This part holds a trolley's lifting eye and turns with it under a pull of 29.4 kN, 44 kN at proof. Heights are from the face that presses on the thrust bearing; "down" is toward the eye.
- Thrust bearing: 45 mm bore, 65 mm outside.
- Below it, the part passes through a 42 mm bore in a fixed plate.
- Above, a 65.2 mm recess is open for 7.5 mm; a beam passes over it, so nothing may stand out. Dust must be kept out with a 62 × 2 mm O-ring.
- The eye's M30 × 3.5 shank comes from below and ends 5.45 mm above the face.
- A boss seats against this part's lower end, 33.55 mm down.
- An M6 set screw locks the shank from the side, 26.55 mm down.
- While the eye is tightened, only the upper end can be reached with a tool.
- Make 300 a year.

The pull comes in through a thread and leaves through a ring, so the part is a barrel with a round head, turned from one bar.

The barrel is 41.9 mm in diameter, with 0.1 mm of play in the plate. Round the M30 thread it carries 29.4 kN on about 670 mm², only 44 MPa. The head is worked harder. It has just 7.5 mm of height, and the bearing presses about 6.5 mm outside the barrel. Taken as a plain ledge it bends at about 156 MPa, with a higher peak in the corner. I therefore use 42CrMo4 bar sold hardened and tempered, and put a 1.5 mm fillet in that corner, the most that fits inside the bearing's 45 mm bore.

The head's 64.8 mm rim has a groove 2.65 mm wide for the O-ring, squeezed by 20%. Two 5 mm holes in the top take a face spanner. A tapped M6 hole through one wall takes the set screw.

The part in CadQuery (millimetres):

```python
"""Swivel nut. The head's bearing face lies on z = 0; +z points down, toward the eye."""

import cadquery as cq

EDGE = 0.5  # small chamfers
LEVEL_T = 11
PLATE_T = 19.05
RECESS_DEEP = 12.5
PLATE_UNDER = -LEVEL_T - PLATE_T
EYE_RISE = 17  # the eye's collar below the trolley's side frames, which carry the plate
SWIVEL_BORE = 42
SWIVEL_PLAY = 0.1
SEAT_T = 6
KEY_UP = 4
NEEDLE_D = 3
RACE_T = 1
THRUST_H = NEEDLE_D + 2 * RACE_T
HEAD_D, NUT_HEAD, HEAD_R = 64.8, 7.5, 1.5
RING_BORE = 62
RING_GROOVE_W = 2.65
PEG_HOLE, PEG_DEEP, PEG_CIRCLE = 5, 4, 52  # for a face spanner
THRUST_UNDER = PLATE_UNDER + RECESS_DEEP - THRUST_H
BARREL_D, BARREL_H = SWIVEL_BORE - SWIVEL_PLAY, EYE_RISE - SEAT_T - THRUST_UNDER
NUT_KEY_Z = KEY_UP - THRUST_UNDER
EYE_THREAD = 30
SET_D = 6

nut = (
    cq.Workplane("XZ")
    .moveTo(EYE_THREAD / 2, -NUT_HEAD)
    .lineTo(HEAD_D / 2 - EDGE, -NUT_HEAD)
    .lineTo(HEAD_D / 2, -NUT_HEAD + EDGE)
    .lineTo(HEAD_D / 2, 0)
    .lineTo(BARREL_D / 2 + HEAD_R, 0)
    .tangentArcPoint((-HEAD_R, HEAD_R))
    .lineTo(BARREL_D / 2, BARREL_H - EDGE)
    .lineTo(BARREL_D / 2 - EDGE, BARREL_H)
    .lineTo(EYE_THREAD / 2, BARREL_H)
    .close()
    .revolve(360, (0, 0, 0), (0, 1, 0))
)

ring_groove = (
    cq.Workplane("XY", origin=(0, 0, -NUT_HEAD / 2))
    .circle(HEAD_D / 2)
    .circle(RING_BORE / 2)
    .extrude(RING_GROOVE_W / 2, both=True)
)
set_hole = cq.Workplane("YZ").center(0, NUT_KEY_Z).circle(SET_D / 2).extrude(BARREL_D)
peg_holes = (
    cq.Workplane("XY", origin=(0, 0, -NUT_HEAD))
    .rarray(1, PEG_CIRCLE, 1, 2)
    .circle(PEG_HOLE / 2)
    .extrude(PEG_DEEP)
)

result = nut.cut(ring_groove).cut(set_hole).cut(peg_holes)
```
